A crawler unit stands on its track through three bottom rollers; this is their rotating body. On uneven rock one roller may carry the whole 19.6 kN.

Stations run from the track's centre plane, the same both ways. The links' rails cover 20 to 43 mm and pass 65 mm below the roller's axis; the roller must keep them from leaving sideways. Into each end goes a flanged bush, 39 mm outside and 24 mm long, its flange 47 mm wide and 2 mm thick, on a fixed 35 mm journal. Outside it sits half a metal face seal, whose housing is 64 mm in diameter and 11 mm deep with a 10° ramp. The end faces are at 58 mm, where fixed collars stand 1 mm off.

Oil is filled once for life, through an M10 × 1 plug. The roller works in mud and among stones. 1,200 a year.

Steel links roll on this part in grit, so the treads must be hard over a tough body: 42CrMo4, turned from bar, with the treads induction-hardened.

Each tread is 130 mm in diameter and runs from 18 to 46 mm, wider than the rail on both sides. Outside it a flange rises 8 mm to hold the chain; its foot is 3 mm from the rail, with a 2.5 mm radius in the corner. Nothing runs between the treads, so the middle is turned down to 80 mm, and the filler sits there, out of the links' way.

Each end is bored for the seal's ramped housing and the bush. With 19.6 kN on two bushes the pressure is 19,600 / (2 × 24 × 35) = 11.7 MPa. Between the bushes the bore opens to 60 mm over 44 mm, which holds about 80 cm³ of oil and leaves a 10 mm wall for the plug's thread. Both bush seats are ground in one holding, so they line up.

CAD program (build123d, mm):

```python
"""Roller shell."""

import math
from build123d import *

LINK_GAP = 40
LINK_T = 11
LINK_PLAY = 1
LINK_HALF = LINK_T + LINK_PLAY / 2
LINK_Y = LINK_GAP / 2 + LINK_HALF
CHAIN_HALF = LINK_Y + LINK_HALF
RIDGE_HALF = 18
ROLLER_R, FLANGE_R, WAIST_R, ROLLER_HALF = 65, 73, 40, 58
CHEEK = CHAIN_HALF + 3
BUSH_D = 39
BUSH_LENGTH = 24
OIL_ROOM_D = 60
SEAL_D = 64
SEAL_DEPTH = 11
SEAL_RAMP, SEAL_RAMP_AT, SEAL_LIP, SEAL_CORNER = 10, 2.6, (0.4, 1), 1  # a toric face seal's housing: the ramp's angle and start, the lip's height and land
COLLAR_D = 76
PLUG_D = 10
PLUG_THREAD = 12


def tan(degrees):
    return math.tan(math.radians(degrees))


def outline(*corners, on=Plane.XZ):
    """A closed sketch. A corner's third number chamfers it, or rounds it if it is negative."""
    with BuildSketch() as sketch:
        Polygon(*[corner[:2] for corner in corners], align=None)
        for u, v, size in (corner for corner in corners if len(corner) == 3):
            vertex = sketch.vertices().sort_by_distance((u, v))[0]
            chamfer(vertex, size) if size > 0 else fillet(vertex, -size)
    return on * sketch.sketch


def both_ends(*half):
    """Corners of a section that is the same on both sides of z = 0."""
    return [*half, *[(r, -z, *edge) for r, z, *edge in reversed(half)]]


def ramp_radius(diameter, depth):
    return diameter / 2 - (depth - SEAL_RAMP_AT) * tan(SEAL_RAMP)


def seal_housing(diameter, depth, face, way=1):
    """Corners of a face seal's housing that opens that way along z: up the ramp from the floor, and over the retaining lip."""
    lip = diameter / 2 - SEAL_LIP[0]
    return [(ramp_radius(diameter, depth), face - way * depth, -SEAL_CORNER), (diameter / 2, face - way * SEAL_RAMP_AT), (lip, face - way * SEAL_LIP[1]), (lip, face, 0.5)]


def hub_bore(half):
    """Corners of a wheel's bore, from the oil room past the bush's seat out to the face."""
    room = half - SEAL_DEPTH - BUSH_LENGTH - 1
    return [(OIL_ROOM_D / 2, room), (BUSH_D / 2, room), (BUSH_D / 2, half - SEAL_DEPTH, 0.8), *seal_housing(SEAL_D, SEAL_DEPTH, half)]


with BuildPart() as shell:
    revolve(outline(*both_ends(*hub_bore(ROLLER_HALF), (COLLAR_D / 2, ROLLER_HALF), (FLANGE_R, ROLLER_HALF - 4, 1.5), (FLANGE_R, CHEEK + 2), (ROLLER_R, CHEEK, -2.5),
                               (ROLLER_R, RIDGE_HALF), (WAIST_R, 12, -6))))
    with Locations(Location((WAIST_R, 0, 0), (0, 90, 0))):
        Hole(PLUG_D / 2, PLUG_THREAD)

result = shell.part
```
